This block closes the front of an electric cylinder, guides its rod and bolts the cylinder to a machine. Datum: the barrel's front face and axis.

- Barrel: 52 mm square, 4 mm corners; mouth 41 mm bore, 8.5 mm deep; four M5 threads on a 38 mm square, 19 mm deep.
- Bolts: M5 x 20 with heads 8 mm across and 11 mm long, threaded for the machine's screws. Heads may not stand proud.
- Machine plate: 40 mm pilot.
- Rod: 25 mm. It runs in a bush 28 mm outside and 25 mm long, behind a wiper 32 x 4 mm.
- A stop ring, 33 mm outside, 26 inside, 4 thick, must present its face 10 mm behind the datum.
- Switches slide from the front into slots 6.5 mm wide and 4.7 mm deep, 8.5 mm either side of centre, on the left and right faces.
- Axial load 3,600 N both ways. Dusty air.
- 600 a year; room 35 mm ahead of the datum.

Rod, barrel and machine must share one axis, so this is mainly a lathe part: square 6061 bar, with spigot, bores and boss turned, then holes and notches milled.

- The 40.96 mm spigot enters the barrel 8 mm. Its end has a recess 2 mm deep for the stop ring, which leaves half the ring standing out.
- The bush's bore starts at that recess and runs 25 mm, so the bush is supported over its whole length.
- The body is 18 mm thick. Counterbores 11.5 mm deep sink the bolt heads 0.5 mm and leave 6.5 mm beneath them, for 900 N a bolt. Each bolt then has 13.5 mm of thread in the barrel.
- A 40 mm boss, 10 mm high, is the machine's pilot and holds the wiper in a 4 mm wall.
- Four notches 5.5 mm deep continue the switch slots to the front.

CAD program (CadQuery, mm):

```python
"""Folded front block."""

import cadquery as cq

LARGE_BUMPER = (33, 26)  # seat and bore
width, corner, slot_at = 52, 4, 8.5
bolt_square = 38
front, boss, boss_high, rod = 18, 40, 10, 25
bore = 40
bush, wiper = (28, 25), 32
front_bumper = LARGE_BUMPER
LEAD_IN = 0.5
PILOT_PLAY = 0.04
CLEARANCE = {2: 2.2, 2.5: 2.7, 3: 3.4, 4: 4.5, 5: 5.5}
SLOT_WIDE = 6.5
BOLT = 5
SPIGOT = 8
MOUTH_STEP = 1
SLEEVE_SPOT = 8.5
SLEEVE_SPOT_DEEP = 11.5
NOTCH_DEEP = 5.5
WIPER_HIGH = 4
BUMPER_SUNK = 2

mouth = bore + MOUTH_STEP
nose = front + boss_high
spigot, bush_from = mouth - PILOT_PLAY, BUMPER_SUNK - SPIGOT
bush_to = bush_from + bush[1]

body = (
    cq.Workplane("XY")
    .rect(width, width)
    .extrude(front)
    .edges("|Z")
    .fillet(corner)
    .rarray(width, 2 * slot_at, 2, 2)
    .slot2D(2 * NOTCH_DEEP, SLOT_WIDE)
    .cutBlind(front)
)
front_boss = (
    cq.Workplane("XY", origin=(0, 0, front))
    .circle(boss / 2)
    .extrude(boss_high)
    .faces(">Z")
    .chamfer(LEAD_IN)
)
rear_spigot = (
    cq.Workplane("XY")
    .circle(spigot / 2)
    .extrude(-SPIGOT)
    .faces("<Z")
    .chamfer(LEAD_IN)
)

# stepped bore for the bumper, bush, rod and wiper
rod_way = (
    cq.Workplane("XZ")
    .polyline([
        (0, -SPIGOT),
        (front_bumper[0] / 2, -SPIGOT),
        (front_bumper[0] / 2, bush_from),
        (bush[0] / 2 + LEAD_IN, bush_from),
        (bush[0] / 2, bush_from + LEAD_IN),
        (bush[0] / 2, bush_to),
        ((rod + 1) / 2, bush_to),
        ((rod + 1) / 2, nose - WIPER_HIGH),
        (wiper / 2, nose - WIPER_HIGH),
        (wiper / 2, nose - LEAD_IN),
        (wiper / 2 + LEAD_IN, nose),
        (0, nose),
    ])
    .close()
    .revolve(360, (0, 0, 0), (0, 1, 0))
)

block = (
    body.union(front_boss)
    .union(rear_spigot)
    .cut(rod_way)
    .copyWorkplane(cq.Workplane("XY", origin=(0, 0, front)))
    .rect(bolt_square, bolt_square, forConstruction=True)
    .vertices()
    .cboreHole(CLEARANCE[BOLT], SLEEVE_SPOT, SLEEVE_SPOT_DEEP)
)

result = block
```
